The driven gear of a toy car sits in the open between chassis and wheel, on a 2 mm axle up to 0.03 mm under size. From the car's middle, the chassis edge is at 17.5 mm, the wheel's 5.4 mm boss ends at 21.3 mm and the tyre starts at 23.1 mm. The gear also locates the axle sideways, with 0.3 mm of play at the chassis. Its mate has 8 teeth, module 0.5, 20 degrees, shift +0.5, with tips at 5.4 mm and roots at 2.8 mm; it spans 17.5 to 22.0 mm, with its axis 11.65 mm away. The ratio must be at least 4.5, and the floor is 12 mm below the axle. It passes 0.3 mN m, runs dry up to 60 °C and is pushed on by hand. The yearly need is 100,000.

Acetal runs dry against other gears and moulds small teeth accurately. With 38 teeth the ratio is 4.75. A shift of -0.6 puts the theoretical centres at 11.45 mm, which leaves 0.2 mm for bearing play. The teeth are 1.3 mm deep to stay engaged as the axle moves; their 20 mm tip circle clears the floor by 2 mm and the mate's roots by 0.25 mm.

The toothed rim is 2 mm wide. A smooth hub, 2.1 mm long, faces the chassis and acts as the axle's side stop. A 15 mm recess in the outer face lets the wheel's boss bear on a 1.4 mm web. Hub and web together are 3.5 mm, which leaves the 0.3 mm of play.

The bore is 2.1 mm with three ribs, 0.2 mm wide, standing in to 1.91 mm. They crush as the gear goes on, and lead-ins at both ends start it straight.

The model, in CadQuery:

```python
"""Axle gear. z = 0 lies 19.9 mm from the car's middle, and +z points outward, to the wheel. Teeth from z = 0 up; the hub below runs against the chassis, and the wheel's boss bears on the web."""

import math
import cadquery as cq

DRAFT = 1
LEAD_IN = 0.3
ROOT_R = 0.4
AXLE_D = 2
PRESS_BORE = AXLE_D + 0.1
PRESS_GRIP = AXLE_D - 0.09
GRIP_RIBS, GRIP_RIB_W = 3, 0.2  # the ribs crush, so their width sets the force
RIB_START = LEAD_IN + 0.1  # from a bore's mouth to where its ribs stand at full height
COLLAR_L = 3.5  # from the chassis to the wheel's boss, less the play
MODULE, PRESSURE_ANGLE = 0.5, 20
GEAR_TEETH, GEAR_D, GEAR_W, GEAR_HUB_D, GEAR_HUB_L = 38, 20, 2, 5.6, 2.1
GEAR_RIM_D, GEAR_WEB = 15, COLLAR_L - GEAR_HUB_L  # hub and web together are COLLAR_L long
GEAR_SHIFT = -0.6
TOOTH_DEPTH = 2.6 * MODULE


def tan(degrees):
    return math.tan(math.radians(degrees))


def polar(radius, degrees):
    return (radius * math.cos(math.radians(degrees)), radius * math.sin(math.radians(degrees)))


def ribbed_bore(bore=PRESS_BORE, grip=PRESS_GRIP, rib_w=GRIP_RIB_W):
    """The section of a press bore: three narrow ribs stand in to the diameter grip."""
    return (
        cq.Sketch()
        .circle(bore / 2)
        .parray(bore / 2, 0, 360, GRIP_RIBS)
        .rect(bore, rib_w, mode="s")
        .reset()
        .circle(grip / 2)
        .clean()
    )


def press_hole(length, bore=PRESS_BORE, grip=PRESS_GRIP, rib_w=GRIP_RIB_W):
    """A ribbed hole from z = 0 up, with a lead-in at each end that runs on over the ribs."""
    mouth_r = bore / 2 + LEAD_IN
    hole = cq.Workplane("XY").placeSketch(ribbed_bore(bore, grip, rib_w)).extrude(length)
    for z, direction in ((0, 1), (length, -1)):
        hole = hole.union(
            cq.Workplane(
                obj=cq.Solid.makeCone(
                    mouth_r, mouth_r - RIB_START, RIB_START, cq.Vector(0, 0, z), cq.Vector(0, 0, direction)
                )
            )
        )
    return hole


def gear_outline(teeth, shift, tip_d):
    """Involute teeth with round roots; one tooth points along +x."""
    pitch = MODULE * teeth / 2
    base = pitch * math.cos(math.radians(PRESSURE_ANGLE))
    tip, root = tip_d / 2, tip_d / 2 - TOOTH_DEPTH
    start = max(base, root + 0.3 * MODULE)
    involute = lambda r: math.sqrt((r / base) ** 2 - 1) - math.acos(base / r)
    half = lambda r: math.degrees((math.pi / 2 + 2 * shift * tan(PRESSURE_ANGLE)) / teeth + involute(pitch) - involute(r))
    radii = [start + (tip - start) * (k / 4) ** 1.5 for k in range(5)]
    step = 360 / teeth
    outline = cq.Workplane("XY").moveTo(*polar(start, -half(start)))
    for at in (k * step for k in range(teeth)):
        outline = (
            outline.spline([polar(r, at - half(r)) for r in radii[1:]], includeCurrent=True)
            .threePointArc(polar(tip, at), polar(tip, at + half(tip)))
            .spline([polar(r, at + half(r)) for r in radii[-2::-1]], includeCurrent=True)
            .threePointArc(polar(root, at + step / 2), polar(start, at + step - half(start)))
        )
    return outline.close()


hub = cq.Workplane(
    obj=cq.Solid.makeCone(
        GEAR_HUB_D / 2 - GEAR_HUB_L * tan(DRAFT), GEAR_HUB_D / 2, GEAR_HUB_L, cq.Vector(0, 0, -GEAR_HUB_L)
    )
)
recess = cq.Workplane("XY", origin=(0, 0, GEAR_WEB)).circle(GEAR_RIM_D / 2).extrude(GEAR_W - GEAR_WEB)

gear = gear_outline(GEAR_TEETH, GEAR_SHIFT, GEAR_D).extrude(GEAR_W)
gear = gear.union(hub).faces("%CONE").edges(">Z").fillet(ROOT_R)
gear = gear.cut(recess).faces("|Z").faces(">Z[-2]").edges().fillet(ROOT_R)
gear = gear.cut(press_hole(GEAR_HUB_L + GEAR_WEB).translate((0, 0, -GEAR_HUB_L)))

result = gear
```
